This toothed wheel half drives the outer side of a link track on a small indoor robot, at 150 rpm and up to 0.18 N m; 6,000 are needed a year. Measure from the wheel's middle plane, outward positive. Twenty links of 8 mm pitch make one turn, with pins on a 25.57 mm radius and hinge bars 3.4 mm thick. The track's window lies from 9.45 to 15.35 mm, and nothing in it may pass radius 26.9. Guide horns run from 5.7 to 7.5 mm and reach in to radius 19.35. A metal hexagon, 8 mm across flats, comes from inboard and ends at −3.5 mm with an M4 thread for a cap screw, head 7 x 4 mm. A separate inner toothed half ends at −11.2 mm; its dog, 3 mm wide and 1.8 mm high, stands in line with a tooth gap, and both sets of teeth must line up.

At full torque the pull is 0.18 / 0.0256 = 7 N, small for a plastic tooth, so ABS will do, and 6,000 a year pays for a mould. The toothed ring is 2.4 mm thick, from 11.3 to 13.7 mm, with at least 1.6 mm free on each side in the window. The teeth rise from radius 23.8 to 26.7. Their flanks stand at 20° almost up to the pin circle, then round over to a narrow tip.

A drum of 19 mm radius carries the ring and passes the horns by about 0.4 mm. Ten spokes, 1.6 mm thick, sweep down to a sunken hub. The hexagon socket is 7.5 mm long with 0.2 mm play, and its 2 mm floor is clamped on the hexagon's end. The screw's head sits deep in a 10.4 mm well. A notch takes the dog, so the half fits only with its teeth in line. Socket, notch, well and spokes all open along the axis, so the mould needs no slides.

CAD program (CadQuery, mm):

```python
"""Outer sprocket."""

import math
import cadquery as cq

M4_CLEAR = 4.3
TEETH = 20
DRAFT = math.tan(math.radians(1))
ROOT_R, TIP_R, TOOTH_ROOT, TOOTH_TIP, VALLEY_R = 23.8, 26.7, 5, 1.4, 1.2
TOOTH_FLANK, TOOTH_SHOULDER_R = 20, 25.7  # the flanks stay straight almost to the pin circle, and then round over to a narrow tip
OUTER_RING = (11.3, 13.7)
BARREL_R, BARREL_WALL, SPOKES, SPOKE_W, WINDOW_R, ROOT_FILLET = 17.4, 1.6, 10, 1.6, 1, 0.4
OUTER_BARREL = (4.5, 14.2)
HUB_FACE_R, HUB_FACE_Z, HUB_R, HUB_WELL_D, HUB_WALL = 11, 9.5, 6.8, 10.4, 1.8
HUB_FLOOR, HUB_JOINT, HUB_PLAY = (-3.5, -1.5), -11, 0.2
HUB_DOG = (3, 1.8)  # lets the two rings go together only with their teeth in line
BOLT_R, BOLT_D, BOLT_H = 21.5, 1.2, 0.6  # moulded bolt heads
HEX_AF = 8
HEX_PLAY = 0.2


def outline(points):
    """A closed outline; a third number rounds that corner."""
    corners = [p[:2] for p in points]
    sketch = cq.Sketch().polygon([*corners, corners[0]])
    for x, y, radius in [p for p in points if len(p) > 2]:
        sketch = sketch.vertices(cq.selectors.NearestToPointSelector((x, y, 0))).fillet(radius).reset()
    return sketch


def turned(points):
    """An (r, z) outline, revolved about the Z axis."""
    return cq.Workplane("XZ").placeSketch(outline(points)).revolve(360, (0, 0, 0), (0, 1, 0))


def both_sides(half):
    """The corners of an outline that is symmetric about x = 0, from those of its +x half."""
    return [*half, *[(-p[0], *p[1:]) for p in reversed(half)]]


def toothed_ring(z0, z1):
    plane = cq.Workplane("XY", origin=(0, 0, z0))
    foot = ROOT_R - 0.3
    shoulder = TOOTH_ROOT / 2 - (TOOTH_SHOULDER_R - foot) * math.tan(math.radians(TOOTH_FLANK))
    profile = outline(both_sides([(TOOTH_ROOT / 2, foot), (shoulder, TOOTH_SHOULDER_R, 2.5), (TOOTH_TIP / 2, TIP_R, 0.6)]))
    tooth = plane.placeSketch(profile).extrude(z1 - z0)
    ring = plane.circle(ROOT_R).extrude(z1 - z0)
    for i in range(TEETH):
        ring = ring.union(tooth.rotate((0, 0, 0), (0, 0, 1), i * 360 / TEETH - 90))
    ring = (
        ring.edges("|Z")
        .filter(lambda e: abs(math.hypot(e.Center().x, e.Center().y) - ROOT_R) < 0.01)
        .fillet(VALLEY_R)
    )
    ring = ring.cut(plane.circle(BARREL_R + BARREL_WALL + 1).extrude(z1 - z0))
    return ring.rotate((0, 0, 0), (0, 0, 1), 180 / TEETH)


def barrel(span, ring):
    """The drum that carries a toothed ring; its outside draws both ways from the ring."""
    (z0, z1), outer = span, BARREL_R + BARREL_WALL
    return turned([(BARREL_R + 0.2, z0), (outer - (ring[0] - z0) * DRAFT, z0), (outer, ring[0], ROOT_FILLET), (outer + 1.5, ring[0]), (outer + 1.5, ring[1]), (outer, ring[1], ROOT_FILLET),
                   (outer - (z1 - ring[1]) * DRAFT, z1), (BARREL_R + 0.2 + (z1 - z0) * DRAFT, z1)])


def spoke_windows(hub_r, span):
    """The openings between the spokes; they widen upward by the draft."""
    (z0, z1), wider = span, (span[1] - span[0]) * DRAFT
    r_in, r_out, half_spoke = hub_r - wider, BARREL_R + wider, SPOKE_W / 2 - wider

    def corner(r, side):
        angle = side * (math.pi / SPOKES - math.asin(half_spoke / r))
        return (r * math.cos(angle), r * math.sin(angle))

    mouth = (
        cq.Sketch()
        .segment(corner(r_in, -1), corner(r_out, -1))
        .arc(corner(r_out, -1), (r_out, 0), corner(r_out, 1))
        .segment(corner(r_out, 1), corner(r_in, 1))
        .arc(corner(r_in, 1), (r_in, 0), corner(r_in, -1))
        .assemble()
        .vertices()
        .fillet(WINDOW_R)
        .reset()
    )
    downward = cq.Plane(origin=(0, 0, z1), xDir=(1, 0, 0), normal=(0, 0, -1))
    window = cq.Workplane(downward).placeSketch(mouth).extrude(z1 - z0, taper=1)
    return [window.rotate((0, 0, 0), (0, 0, 1), i * 360 / SPOKES) for i in range(SPOKES)]


def hex_socket(tight_z, open_z):
    """The socket for the metal hexagon, with its play; each side draws 0.6 degrees toward open_z."""
    sections = []
    for z, more in ((tight_z, 0), (open_z, abs(open_z - tight_z) * DRAFT * 0.6)):
        corner_r = ((HEX_AF + HEX_PLAY) / 2 + more) / math.cos(math.radians(30))
        angles = [math.radians(30 + 60 * i) for i in range(6)]
        sections.append(cq.Wire.makePolygon([cq.Vector(corner_r * math.cos(a), corner_r * math.sin(a), z) for a in angles], close=True))
    return cq.Workplane(obj=cq.Solid.makeLoft(sections))


(low, high), well, face_back = OUTER_BARREL, HUB_WELL_D / 2, HUB_FACE_Z - HUB_WALL
hub = [(M4_CLEAR / 2 + 0.1, HUB_FLOOR[1]), (well - (HUB_FACE_Z - HUB_FLOOR[1]) * DRAFT, HUB_FLOOR[1], ROOT_FILLET), (well, HUB_FACE_Z), (HUB_FACE_R, HUB_FACE_Z, 0.6),
       (HUB_FACE_R + (HUB_FACE_Z - low) * DRAFT, low), (HUB_FACE_R - BARREL_WALL, low), (HUB_FACE_R - BARREL_WALL - 0.1, face_back, 0.5), (HUB_R + 0.1, face_back, 0.5),
       (HUB_R + 0.1 - (face_back - HUB_JOINT) * DRAFT, HUB_JOINT), (M4_CLEAR / 2 + 0.1, HUB_JOINT)]
dog_slot = (
    cq.Workplane("XY", origin=(0, 0, HUB_JOINT))
    .box(HUB_R + 1, HUB_DOG[0] + 2 * HUB_PLAY, HUB_DOG[1] + HUB_PLAY, centered=(False, True, False))
)
bolts = (
    cq.Workplane("XY", origin=(0, 0, OUTER_RING[1]))
    .polarArray(BOLT_R, 180 / TEETH, 360, TEETH)
    .circle(BOLT_D / 2)
    .extrude(BOLT_H)
)
sprocket = (
    turned(hub)
    .cut(hex_socket(HUB_FLOOR[0], HUB_JOINT))
    .cut(dog_slot)
    .union(barrel(OUTER_BARREL, OUTER_RING))
    .union(toothed_ring(*OUTER_RING))
    .union(bolts)
)
inner, outer = HUB_FACE_R - 0.8, BARREL_R + 0.8  # the spokes sweep down from the ring to the sunken hub
sprocket = sprocket.union(turned([(inner, low), (outer, low), (outer, OUTER_RING[1]), (BARREL_R - 2.4, HUB_FACE_Z + 1, 6), (inner, HUB_FACE_Z - 0.8)]))
for window in spoke_windows(HUB_FACE_R + 0.3, OUTER_BARREL):
    sprocket = sprocket.cut(window)

result = sprocket
```
